- 10,000 a year, for the holding brake of a servo motor.
- The fixed end of the brake's stack: springs press the last friction disc against it.
- Datum: brake axis and the friction face, z = 0, away from the disc positive; mm.
- Lining on the disc: 130 outside, 100 inside.
- Held by four M4 countersunk screws through hollow posts at radius 70.5, from 60°.
- Four M5 screws with heads 8.5 across must pass through it at radius 70.5, from 30°.
- The stator's winding insulators begin at z = 7.6 and must not be touched.
- It enters through a 154 bore.
- Load: 720 N along the axis, and about 12 N m from its one friction face.

Springs push this plate against the heads of its four screws, 180 N at each, while the lining needs a flat face. So it is thick: mild steel blanked from 5 mm strip and ground on both sides to 4.8. Countersunk heads lie flush, which keeps 2.8 mm of air to the insulators.

The countersinks are 9 across at radius 70.5 on a plate 152 across, so only 1 mm of rim is left beside them. Holes so near the edge are drilled after blanking rather than punched.

Four open notches, 10.5 wide, pass the M5 heads. They end at radius 65.25, just outside the lining. The 98 bore backs the lining's inner edge, and the rim clears the 154 bore by 1 mm all round.

CAD program (CadQuery, mm):

```python
"""Brake plate."""

import math
import cadquery as cq

BRAKE_D = 152
BRAKE_RING_R = 70.5  # springs, guides and screws
BRAKE_MOUNT_ANGLE = 30
BRAKE_GUIDE_ANGLE = 60
PLATE_T = 4.8
PLATE_BORE = 98
SCREW_NOTCH_W = 10.5
PLATE_HOLE, PLATE_SINK_D = 4.5, 9  # ISO 10642 M4, flush: 2.8 of air stay between the plate and the winding insulators


def on_notch_corner(edge):
    c = edge.Center()
    return math.hypot(c.x, c.y) > BRAKE_D / 2 - 0.01 and abs(c.y) > 1


plate = (
    cq.Workplane("XY")
    .circle(BRAKE_D / 2)
    .extrude(PLATE_T)
    # open notches
    .faces(">Z")
    .workplane()
    .polarArray(BRAKE_RING_R + 10, BRAKE_MOUNT_ANGLE, 360, 4)
    .slot2D(20 + SCREW_NOTCH_W, SCREW_NOTCH_W)
    .cutBlind(-PLATE_T)
    .edges("|Z")
    .filter(on_notch_corner)
    .fillet(2)
    # bore and countersunk screw holes
    .faces(">Z")
    .workplane(origin=(0, 0, PLATE_T))
    .hole(PLATE_BORE)
    .polarArray(BRAKE_RING_R, BRAKE_GUIDE_ANGLE, 360, 4)
    .cskHole(PLATE_HOLE, PLATE_SINK_D, 90)
)

result = plate
```
